- Dirt bin of a shop-cleaning robot, drawn out rearward by hand every day. Staff should see how full it is.
- Datum: shelf surface, on the centre line, at the foot of the air manifold's rear wall; x left, y rearward, z up, in mm.
- That wall leans 1° forward as it rises. It carries 4.5 mm foam, to be squeezed to 3, which pushes with 15 N.
- Its ports: filter outlet 52 x 42 at x −37, z 60; dirt inlet 47 x 28 at x 21, z 71.
- A filter, 120 long, plugs into the outlet from the front; the flange of its soft frame, 57 x 47, stays outside the bin.
- Guide rails: 150.2 apart, 16 high.
- The door's stop ends at y 152.7, z 30; its inner face is at y 174 where x is ±35.
- The lid lies on the rim. On each side a sprung loop with an 11 wide window hooks in 14 below the rim.
- At least 0.8 litre below the inlet.
- 1,000 a year.

Clear polycarbonate shows the dirt and survives a drop better than a brittle clear plastic would. The box is moulded with 2.5 mm walls that open upward by 1°. That draft also makes the front wall parallel to the leaning manifold, so the foam is squeezed evenly to 3 mm.

The floor measures 148.8 x 149 mm. It runs between the rails with 0.7 mm a side at the floor and 0.4 mm at their top, and the rear wall ends about 0.2 mm from the door's stop, which keeps the seal closed. The inlet's upper edge lies at 85 mm; a height of 92 mm leaves a firm rim above it. Below the inlet remains about 1.0 litre, with the filter deducted.

A barb on each side stands out 1.1 mm beyond the rim and ends 14 mm below the rim, where the lid's loop catches. At the rear a lip, 70 mm wide, reaches 13 mm out and turns down 9 mm for the fingers; it ends clear of the door. A slide in the mould forms both ports.

The part in build123d (millimetres):

```python
"""Bin, where it sits in the robot: the origin lies on the floor between the drive wheels, and the brief's datum at (0, 18, 172.13)."""

from math import radians, tan
from build123d import *

SIDES = (1, -1)  # the robot's left, its right
SHEET = 3.04
PLATE = 4.76
WALL = 3
DRAFT = 1
SHUT_OFF = 3.5  # the lean of an edge along which a mould's parting climbs
SHELL_TOP = 314
FLOOR_Z = 28.5
FLOOR_TOP = FLOOR_Z + PLATE
TOP_TOP = SHELL_TOP - WALL
TOP_Z = TOP_TOP - SHEET
UPRIGHT_H = (TOP_Z - FLOOR_TOP - SHEET) / 2
SHELF_Z = FLOOR_TOP + UPRIGHT_H
SHELF_TOP = SHELF_Z + SHEET
BIN_X, BIN_Y, BIN_H, BIN_WALL = 74.4, (21, 170), 92, 2.5  # at its floor
LATCH_W, LATCH_Z, LATCH_BARB = 20, 14, (10, 1.1)
FILTER_AT = (-37, 232)
FILTER_SIZE = (52, 42, 3)
INLET_AT = (21, 243)
INLET_SIZE = (47, 28, 2)
CUT, KEEP = Mode.SUBTRACT, Mode.INTERSECT


def slope(angle):
    return tan(radians(angle))


def opening(plane, points, size, depth, mode=CUT, grow=0, taper=0):
    """Rectangles (width, height, corner radius) that go from the plane against its normal."""
    with BuildSketch(plane, mode=Mode.PRIVATE) as shapes:
        with Locations(*points):
            RectangleRounded(size[0] + 2 * grow, size[1] + 2 * grow, max(size[2] + grow, 0.8))
    return extrude(shapes.sketch, amount=-depth, taper=taper, mode=mode)


def prism(plane, points, depth, mode=Mode.ADD, corner=0, rounds=(), grow=0, taper=0):
    """An outline that goes from the plane against its normal; corner rounds all its corners, rounds lists (point, radius)."""
    with BuildSketch(plane, mode=Mode.PRIVATE) as outline:
        Polygon(*points, align=None)
        if corner:
            fillet(outline.vertices(), corner)
        for point, r in rounds:
            fillet(outline.vertices().sort_by_distance((*point, 0))[0], r)
        if grow:
            offset(amount=grow)
    return extrude(outline.sketch, amount=depth, dir=-plane.z_dir, taper=taper, mode=mode)


def level(z):
    return Plane.XY.offset(z)


def front(y):
    """A plane across y, seen from the front: x, z."""
    return Plane.XZ.offset(-y)


def flank(x):
    """A plane across x, seen from the left side: y, z."""
    return Plane.YZ.offset(x)


def tub(x, y, z, corner, inset=0, mode=Mode.ADD, taper=-DRAFT):
    """A drafted box that begins at z[0] with these sides, less the inset."""
    with BuildSketch(level(z[0]), mode=Mode.PRIVATE) as plan:
        with Locations((sum(x) / 2, sum(y) / 2)):
            RectangleRounded(x[1] - x[0] - 2 * inset, y[1] - y[0] - 2 * inset, corner - inset)
    return extrude(plan.sketch, amount=z[1] - z[0], taper=taper, mode=mode)


def inside_corners(part, where=lambda at: True):
    """The sharp hollow edges of a moulding whose middles lie where asked."""
    sides = {}
    for face in part.faces():
        for edge in face.edges():
            if edge.length > 0.01 and where(edge @ 0.5):
                sides.setdefault(edge, []).append(face.normal_at(edge @ 0.5))
    return [edge for edge, normals in sides.items() if normals[0].cross(normals[-1]).dot(edge % 0.5) < -0.3]


def air_ports(y, depth):
    opening(front(y), [FILTER_AT], FILTER_SIZE, depth)
    opening(front(y), [INLET_AT], INLET_SIZE, depth)


BIN_TOP = SHELF_TOP + BIN_H
BIN_FLARE = BIN_H * slope(DRAFT)
LATCH_X, LATCH_Y = BIN_X + BIN_FLARE, sum(BIN_Y) / 2


def at_latches(points, width, mode=Mode.ADD):
    """An outline of (out from the bin's rim, up from its top), on both sides."""
    for s in SIDES:
        prism(front(LATCH_Y - width / 2), [(s * (LATCH_X + u), BIN_TOP + v) for u, v in points], width, mode)


def barbs(points):
    """That outline between the sides of the bin's barbs, which narrow toward their catch."""
    high, low = (LATCH_BARB[0] / 2 + s * LATCH_Z / 2 * slope(SHUT_OFF) for s in SIDES)
    with BuildPart() as p:
        at_latches(points, LATCH_W)
        prism(flank(100), [(LATCH_Y - high, BIN_TOP), (LATCH_Y - low, BIN_TOP - LATCH_Z), (LATCH_Y + low, BIN_TOP - LATCH_Z), (LATCH_Y + high, BIN_TOP)], 200, KEEP)
    return p.part


with BuildPart() as p:
    tub((-BIN_X, BIN_X), BIN_Y, (SHELF_TOP, BIN_TOP), 6)
    fillet(p.edges().group_by(Axis.Z)[0], 3)
    y = BIN_Y[1] + BIN_FLARE
    prism(flank(35), [(y - 1, BIN_TOP), (y + 13, BIN_TOP), (y + 12.7, BIN_TOP - 9), (y + 10.7, BIN_TOP - 9), (y + 10.4, BIN_TOP - BIN_WALL), (y - 1, BIN_TOP - BIN_WALL)], 70)  # grip
    fillet(inside_corners(p.part, lambda at: abs(at.X) < 1), BIN_WALL / 2)
    add(barbs([(-1, 0), (0, 0), (LATCH_BARB[1], 0.6 - LATCH_Z), (LATCH_BARB[1], -LATCH_Z), (-1, -LATCH_Z)]))
    tub((-BIN_X, BIN_X), BIN_Y, (SHELF_TOP + BIN_WALL, BIN_TOP), 6, BIN_WALL, CUT)
    fillet(p.edges().filter_by_position(Axis.Z, SHELF_TOP + BIN_WALL - 0.01, SHELF_TOP + BIN_WALL + 0.01), 1)
    air_ports(BIN_Y[0] - 4, 10)

result = p.part
```
